One conductor, 3,000,000 a year, runs from the top face of a 1.0 mm module card down to a plated 0.46 mm hole in a switch board, carrying up to 1 A or one side of a 10 Gb/s pair. The card's mid-plane is 19.4 mm above the board, and the hole lies 19.8 behind the touching point. A plastic wafer 0.8 thick is moulded round the conductor from 11 to 21.4 behind that point, starting 0.3 above the board; the row of card pads is 0.2 to one side of the wafer's middle plane. The next conductor in the wafer runs 1.4 below and then 1.9 in front, the wafer is pressed down to seat the joint without solder, and the card may lie 0.1 mm off centre.

One strip has to be a spring, a conductor and a press-fit pin, so I use phosphor bronze, 0.2 mm thick, stamped flat and plated with gold over nickel.

The bare beam is 11 mm long and 0.85 mm deep at the root. A centred card lifts it by 0.39 mm, with an estimated 0.65 N, so the root sees 0.65 x 11 / (0.2 x 0.85² / 6) = 300 MPa. A 1.1 mm ramp leads the card in, and its lower edge starts 0.68 mm above the card's mid-plane. The top of a card that lies 0.1 mm high is at 0.60 mm, so a square edge would butt by 0.02 mm on a tip that started at 0.58 mm; it passes under this one with 0.08 mm to spare. Just ahead of the wafer the beam jogs 0.2 mm sideways to its row of pads.

Inside the plastic, a track 0.3 mm wide turns down through a 5 mm mitre, which keeps the path short. The whole conductor is about 62 milliohms, or 62 mW at 1 A.

The tail is an eye-of-needle pin, 0.56 mm wide for the 0.46 mm hole. Above it, a heel 1 mm wide gives the plastic a shoulder to press on, so the narrow track does not carry that force.

CAD program (CadQuery, mm):

```python
"""Odd contact D.

The board's top is at z = -0.25 and the card is touched at x = -47.9; the conductor runs back from there toward -x.
"""

from math import tan
import cadquery as cq

PORT_H = 8.8
BOARD_Z = -0.25
LATCH_TIP = -17.9  # a latch of the cage round the module; here it only sets where the module stops
STOP = LATCH_TIP - 29.9
NOSE_X = STOP + 2.9
SLOT_Z = BOARD_Z + 3.5
WAY_PITCH = 0.8
ROW_SHIFT = 0.2
T = 0.25  # sheet of the cage, not this strip
PORT_PITCH = 15.9
PORTS = (0, PORT_PITCH)
H = PORT_PITCH + PORT_H + 2 * T
BACK = -72
WAFER_NOSE_X = -58.9
STRIP, TRACK_W = 0.2, 0.3  # with the depth of the bare beams, they give a pair its 100 ohms
BEAM_W, BEAM_Z, NECK_W, NECK_L, ANCHOR_L = 0.85, 0.71, 0.7, 0.5, 1.8
RELIEF_L = 1.5  # a beam's back, the edge away from the card, slopes from here to its tip, for room in the connector's housing
CONTACT_X, CONTACT_Z, CONTACT_R = STOP - 0.1, 0.07, 0.4  # a card of 1.0 spreads each beam by 0.39, with 0.65 N
RAMP_L, TIP_Z = 1.1, (0.68, 0.86)  # the tip clears the edge of a card that lies 0.1 high, whose top is at 0.6
JOG_X = (WAFER_NOSE_X + 0.5, WAFER_NOSE_X + 1.2)
TAIL_L, TAIL_W, TAIL_EYE = 1.45, 0.56, 0.2  # press fit in plated holes of 0.46
TAIL_SHIFT, HEEL_W, HEEL_H = {"Odd": 0.3, "Even": -0.3}, 1, 0.6  # neighbours are staggered, so their holes lie 1.0 apart
ROWS = {"A": (0, -1, -60.6, 0.6), "B": (0, 1, -62.5, 2), "C": (1, -1, -66.1, 4), "D": (1, 1, -68, 5)}  # port, side of the card, tail, mitre


def about(middle, size):
    return middle - size / 2, middle + size / 2


def band(plane, points, t, r):
    """A band t wide along a mid-line, with inside radius r at its corners."""
    path = [cq.Vector(*point) for point in points]
    shape = cq.Workplane(plane)
    for course in (path, path[::-1]):
        ways = [(b - a).normalized() for a, b in zip(course, course[1:])]
        half = [cq.Vector(-way.y, way.x) * (t / 2) for way in ways]
        start, end = course[0] + half[0], course[-1] + half[-1]
        if course is path:
            shape = shape.moveTo(start.x, start.y)
        else:
            shape = shape.lineTo(start.x, start.y)
        for k, (before, after) in enumerate(zip(ways, ways[1:])):
            setback = (r + t / 2) * tan(before.getAngle(after) / 2)
            leg = course[k + 1] - before * setback + half[k]
            at = course[k + 1] + after * setback + half[k + 1]
            shape = shape.lineTo(leg.x, leg.y).tangentArcPoint((at.x, at.y), relative=False)
        shape = shape.lineTo(end.x, end.y)
    return shape.close()


def needle(x, length, width, eye):
    """An eye-of-needle pin that hangs from the board at x; it is solid only where it is narrower than its hole."""
    web, middle = (width - eye) / 2, -0.46 * length
    low, high = about(middle, 0.68 * length)
    plane = cq.Workplane("XZ", origin=(x, 0, BOARD_Z))
    opening = (
        plane.moveTo(0, high)
        .threePointArc((eye / 2, middle), (0, low))
        .threePointArc((-eye / 2, middle), (0, high))
        .close()
        .extrude(WAY_PITCH, both=True)
        .edges("|Y")
        .fillet(eye / 5)
    )
    pin = (
        plane.moveTo(-web, 0)
        .lineTo(web, 0)
        .lineTo(web, high)
        .threePointArc((web + eye / 2, middle), (web, low))
        .lineTo(0.45 * web, -length)
        .lineTo(-0.45 * web, -length)
        .lineTo(-web, low)
        .threePointArc((-web - eye / 2, middle), (-web, high))
        .close()
        .extrude(WAY_PITCH, both=True)
    )
    return pin.cut(opening)


def track(row):
    """Mid-line of a contact, from the wafer's nose to the board."""
    port, side, x, mitre = ROWS[row]
    z = PORTS[port] + SLOT_Z + side * BEAM_Z
    return [(WAFER_NOSE_X, z), (x + mitre, z), (x, z - mitre), (x, BOARD_Z)]


def make_contact(row, kind="Odd"):
    """Lies about y = 0; its tapered beam is set over to its row's side, and its heel takes the force of pressing in."""
    port, side, tail, _ = ROWS[row]
    card, y = PORTS[port] + SLOT_Z, side * ROW_SHIFT
    (inner, outer), neck, tip = about(BEAM_Z, BEAM_W), CONTACT_X - NECK_L, CONTACT_X + RAMP_L
    anchor = [(WAFER_NOSE_X - ANCHOR_L, z) for z in about(BEAM_Z, STRIP)]
    beam = [anchor[0], (WAFER_NOSE_X, inner), (neck, inner), (CONTACT_X, CONTACT_Z), *[(tip, z) for z in TIP_Z], (CONTACT_X - RELIEF_L, inner + NECK_W), (WAFER_NOSE_X, outer), anchor[1]]
    contact = (
        cq.Workplane("XZ")
        .polyline([(x, card + side * z) for x, z in beam])
        .close()
        .extrude(WAY_PITCH, both=True)
        .edges("|Y")
        .filter(lambda e: abs(e.Center().x - CONTACT_X) < 1e-4)
        .fillet(CONTACT_R)
    )
    heel = (
        cq.Workplane("XZ", origin=(tail, 0, BOARD_Z + HEEL_H / 2))
        .rect(HEEL_W, HEEL_H)
        .extrude(WAY_PITCH, both=True)
    )
    sheet = band("XY", [(BACK, 0), (JOG_X[0], 0), (JOG_X[1], y), (NOSE_X, y)], STRIP, 2 * STRIP).extrude(H, both=True)
    return (
        contact.union(band("XZ", track(row), TRACK_W, TRACK_W).extrude(WAY_PITCH, both=True))
        .union(heel)
        .union(needle(tail + TAIL_SHIFT[kind], TAIL_L, TAIL_W, TAIL_EYE))
        .intersect(sheet)
    )


result = make_contact("D")
```
